- Stands on the steel floor of a cytometer's bottle bay, keeps four bottles in their places and catches drips: 150 mL with the bottles in.
- Frame: x rearward, y left, z up from the bench, in mm. Floor at z = 24.5.
- Two large bottles, 154 long in x and 74 wide, centred at x = -114.5, y = 198 and 120.
- Two small round ones, 50 across, at x = -164, y = 54 and 0, to stay at the front.
- The bottles' undersides stand at z = 30.
- A full large bottle weighs 2 kg. Users lift it over the front rim; there is headroom for a 20 mm lift.
- Room: x -196.5 to -31.5, y -34 to 249.
- On the steel floor, at x = -173, y = 232, stands the clinch nut of one of the instrument's feet, 7.9 across and 2 high. The foot's stud comes through it and ends at z = 27.
- Salt solution, detergent, dilute bleach. Comes out at the front for washing, past the open door's heel, which reaches in to y = 241.9.
- 500 a year.

Polypropylene withstands the cleaning fluids and moulds well as a shallow open tray, with a 2.5 mm floor and walls. Below the floor the outer wall is 2 mm thick.

The pan measures 161 x 271 mm and its rim is at z = 44, 14 mm above the bottles' feet. A 15 mm lift therefore clears it, within the headroom. Around the standing bottles about 0.2 L fits below the rim.

Ribs 10 mm high part the four places. The one between the large bottles is 1.6 mm thick at its root and has 1.2 mm of play on each side. A cross rib behind the small bottles keeps them at the front, within reach. The ribs end 4 mm under the rim, so a larger spill flows over them and uses the whole pan.

The floor is raised, and the pan stands on its outer wall. The bottles' weight is thus carried at the edge, and the floor between may sag a little.

The hollow under the floor is 3 mm high and clears the foot's stud by 0.5 mm. The nut is only 0.5 mm from the inside of the left wall, and the pan has 2 mm of room to the right: with a plain wall, a pan put back too far that way would stand on the nut and rock. The left wall therefore has a notch from x = -180 to -166, from its foot up to the floor's underside at z = 27.5. That leaves 3 mm on each side of the nut, and the pan can shift by 2.5 mm at most along the wall.

The model, in build123d:

```python
"""Bottle pan."""

import math
from functools import cache
from build123d import *

THIN_WALL = 2.5
SHEET = 1.5
BASE_Z = 23
FLOOR_Z = BASE_Z + SHEET
SMALL_BOTTLE_X = -164
BOTTLE_Z = 30
SMALL_BOTTLE_D = 50
PAN_X, PAN_Y, PAN_TOP, PAN_DIVIDERS_Y = (-195, -34), (-32, 239), 44, (159, 81, 27)  # passes the open door's heel
PAN_NOTCH_X = (-180, -166)  # the left wall clears the nut of the instrument's foot
UP = (0, 0, 1)
CUT = Mode.SUBTRACT


def rectangle(x, y, radius=0):
    return [(x[0], y[0], radius), (x[1], y[0], radius), (x[1], y[1], radius), (x[0], y[1], radius)]


def span(size, middle=0):
    return (middle - size / 2, middle + size / 2)


def inset(corners, by):
    """Anticlockwise corners (x, y, radius) moved inward; the arcs keep their centres."""
    moved = []
    for before, corner, after in zip(corners[-1:] + corners, corners, corners[1:] + corners[:1]):
        way_in = (Vector(corner[:2]) - Vector(before[:2])).normalized()
        way_out = (Vector(after[:2]) - Vector(corner[:2])).normalized()
        shift = Vector(UP).cross(way_in + way_out) * (by / (1 + way_in.dot(way_out)))
        radius = corner[2] if len(corner) > 2 else 0
        moved.append((corner[0] + shift.X, corner[1] + shift.Y, radius and radius - by * math.copysign(1, way_in.cross(way_out).Z)))
    return moved


def outline(corners, plane=Plane.XY):
    """A sketch through corners (x, y) or (x, y, radius)."""
    with BuildSketch(plane) as sketch:
        Polygon(*[c[:2] for c in corners], align=None)
        for x, y, radius in (c for c in corners if len(c) > 2 and c[2]):
            fillet(sketch.vertices().sort_by_distance((x, y))[0], radius)
    return sketch.sketch


def prism(corners, heights, mode=Mode.ADD, plane=Plane.XY):
    extrude(outline(corners, plane.offset(heights[0])), heights[1] - heights[0], dir=plane.z_dir, mode=mode)


def taper(corners, start, end, mode=Mode.ADD, plane=Plane.XY):
    """A drafted extrusion between two stations (height, inset)."""
    with BuildPart() as drafted:
        prism(inset(corners, start[1]), (0, end[0] - start[0]))
        sides = [face for face in drafted.faces() if abs(face.normal_at().Z) < 0.5]
        draft(sides, Plane.XY, math.degrees(math.atan2(end[1] - start[1], end[0] - start[0])))
    add(plane.offset(start[0]).location * drafted.part, mode=mode)


@cache
def pan_body():
    under = BOTTLE_Z - THIN_WALL
    with BuildPart() as body:
        taper(rectangle(PAN_X, PAN_Y, 8), (FLOOR_Z, 0.55), (PAN_TOP, 0))
        prism(inset(rectangle(PAN_X, PAN_Y, 8), THIN_WALL), (FLOOR_Z, under), CUT)
        prism(rectangle(PAN_NOTCH_X, (PAN_Y[1] - 2 * THIN_WALL, PAN_Y[1])), (FLOOR_Z, under), CUT)
    return body.part


rib = 1.6
with BuildPart() as pan:
    add(pan_body())
    taper(rectangle(PAN_X, PAN_Y, 8), (BOTTLE_Z, THIN_WALL + 0.4), (PAN_TOP, THIN_WALL), CUT)
    for y in PAN_DIVIDERS_Y:
        taper(rectangle((PAN_X[0] + 1, PAN_X[1] - 1), span(rib, y)), (BOTTLE_Z, 0), (PAN_TOP - 4, 0.15))
    taper(rectangle(span(rib, SMALL_BOTTLE_X + SMALL_BOTTLE_D / 2 + 3), (PAN_Y[0] + 1, PAN_DIVIDERS_Y[1])), (BOTTLE_Z, 0), (PAN_TOP - 4, 0.15))

result = pan.part
```
